A technician loads racks into a twelve-place carousel and looks for the places from above. The middle of the carousel needs a lid that shows them and keeps drips out of the bearing.

- Datum: carousel axis, top face of the carousel's disc; angles from the first place.
- Opening to close: 62.3 mm across. The fixed axle's end lies 5 mm below the datum face.
- Places: one every 30°, beginning 170 mm from the axis.
- Hub threads: three M6 at radius 48, at 90, 210 and 330°. They start 10 mm below the datum face and are 14 mm deep. The same screws clamp the disc to the hub, which drives it with up to 4.1 N m.
- Room: radius 146 mm, where other screw heads begin.
- The marks must outlast daily wiping with 70% ethanol.
- 60 a year.

This lid lies under the heads of the screws that drive the carousel, so it must not creep. I use a 2 mm disc of aluminium 5052-H32, cut out and then milled.

The drive asks little of the joint: 4.1 N m / 48 mm / 3 = 28 N at each screw, which friction under the clamped stack carries. The three holes are 6.6 mm. An M6 x 25 screw passes the lid and the 10 mm below it, and still has 13 mm in the hub's 14 mm thread.

At 204 mm diameter the lid reaches far past the 62.3 mm opening, so a drip has to run about 70 mm inward beneath it to reach the bearing.

Twelve square marks of 11 mm stand at radius 91, near the rim and in line with their places. They are milled 0.4 mm deep, because a recess can't be wiped off as print can; 1.6 mm of metal remains below. They show where the places are but don't number them.

The model, in CadQuery:

```python
"""Centre plate."""

import math
import cadquery as cq

CLEAR = {2: 2.4, 3: 3.4, 4: 4.5, 5: 5.5, 6: 6.6}  # clearance hole for each screw size


def ring(r, count, start=0):
    return [(r * math.cos(a), r * math.sin(a)) for a in (math.radians(start + 360 * k / count) for k in range(count))]


POCKETS = 12
CENTRE_D = 204
CENTRE_T = 2
MARK_R = 91
MARK = 11
MARK_DEPTH = 0.4
HUB_SCREWS = ring(48, 3, 90)

# position marks
marks = (
    cq.Sketch()
    .parray(MARK_R, 0, 360, POCKETS)
    .rect(MARK, MARK)
    .reset()
    .vertices()
    .fillet(2)
)

result = (
    cq.Workplane("XY")
    .circle(CENTRE_D / 2)
    .extrude(CENTRE_T)
    .faces(">Z")
    .workplane(origin=(0, 0, CENTRE_T))
    .pushPoints(HUB_SCREWS)
    .hole(CLEAR[6])
    .faces(">Z")
    .workplane(origin=(0, 0, CENTRE_T))
    .placeSketch(marks)
    .cutBlind(-MARK_DEPTH)
)
```
